Customers bolt computers, sensors and loads to the top of a robot base, at any place along its length. Design the rail that takes their bolts; 200 are needed a year.

Datum: middle of the rail's underside.
- It takes nuts for slot 8 of the 30 series, 16 mm wide, which must slide along it.
- It rests on four spacers, 12 mm in diameter, over M4 threads at x = ±75 and ±230, and is fixed from above.
- Load: 590 N downward, at worst midway between two spacers.
- A cover panel's edge runs 14 mm to one side of the centreline.
- At most 560 mm long and 20 mm high.
- Indoors, handled often, and in plain view.

A slot with undercut lips along the whole length is a natural extrusion, so the rail is sawn from a 6063-T6 section and drilled. It is 512 mm long, 25 wide and 12 high, which leaves 1.5 mm to the cover panel.

The slot is 8.2 mm at its mouth and 16.5 x 7 mm inside, for the 16 mm nuts. The lips are 2 mm thick and the floor 3 mm. That floor takes countersunk M4 heads flush, so nuts slide over them. The heads are wider than the mouth, so a 9.5 mm notch in the lips above each screw lets them down.

The longest span is 155 mm. The load gives 590 x 155/4 = 22,900 N mm; with about 360 mm³ of section modulus that is some 64 MPa, well below yield. The top edges are rounded to 2 mm for hands.

CAD program (CadQuery, mm):

```python
"""Rail."""

import cadquery as cq


def grid(xs, ys):
    return [(x, y) for x in xs for y in ys]


def both(*sizes):
    return sorted(side * size for size in sizes for side in (-1, 1))


CLEAR = {3: 3.4, 4: 4.5, 5: 5.5, 6: 6.6, 8: 9}  # ISO 273 medium
SINK = 2.24  # an ISO 10642 head, in thread diameters
RAIL_L, RAIL_W, RAIL_H, RAIL_FLOOR, RAIL_PORT, RAIL_PORTS = 512, 25, 12, 3, 3, grid(both(9.6), [2.9])
SLOT_W, SLOT_INNER, SLOT_LIP, SLOT_BEVEL = 8.2, 16.5, 2, 2.5  # slot 8 of the 30 series, for its hammer and sliding nuts, 16 wide
SLOT_NOTCH = 9.5  # lets the countersunk screws' heads down between the lips
RAIL_SCREWS = both(75, 230)
RAIL_EDGE_R = 2


def mirrored(half):
    return half + [(-x, y) for x, y in reversed(half)]


def top(z):
    return cq.Workplane("XY", origin=(0, 0, z))


def rail_section():
    lip, wide = RAIL_H - SLOT_LIP, SLOT_INNER / 2
    points = mirrored([
        (RAIL_W / 2, 0),
        (RAIL_W / 2, RAIL_H),
        (SLOT_W / 2, RAIL_H),
        (SLOT_W / 2, lip),
        (wide, lip),
        (wide, RAIL_FLOOR + SLOT_BEVEL),
        (wide - SLOT_BEVEL, RAIL_FLOOR),
    ])
    return (
        cq.Sketch()
        .polygon(points + points[:1])
        .vertices()
        .filter(lambda v: abs(v.Y - lip) > 0.1 and (v.Y < lip or abs(v.X) < wide))
        .fillet(0.8)
        .reset()
        .vertices()
        .filter(lambda v: abs(v.Y - lip) < 0.1)
        .fillet(0.25)
        .reset()
        .vertices()
        .filter(lambda v: v.Y > lip + 0.1 and abs(v.X) > wide)
        .fillet(RAIL_EDGE_R)
        .reset()
        .push(RAIL_PORTS)
        .circle(RAIL_PORT / 2, mode="s")
        .reset()
    )


rail = (
    cq.Workplane("YZ")
    .placeSketch(rail_section())
    .extrude(RAIL_L / 2, both=True)
    .copyWorkplane(top(RAIL_H))
    .pushPoints(grid(RAIL_SCREWS, [0]))
    .hole(SLOT_NOTCH, 2 * SLOT_LIP)
    .copyWorkplane(top(RAIL_FLOOR))
    .pushPoints(grid(RAIL_SCREWS, [0]))
    .cskHole(CLEAR[4], SINK * 4, 90)
)

result = rail
```
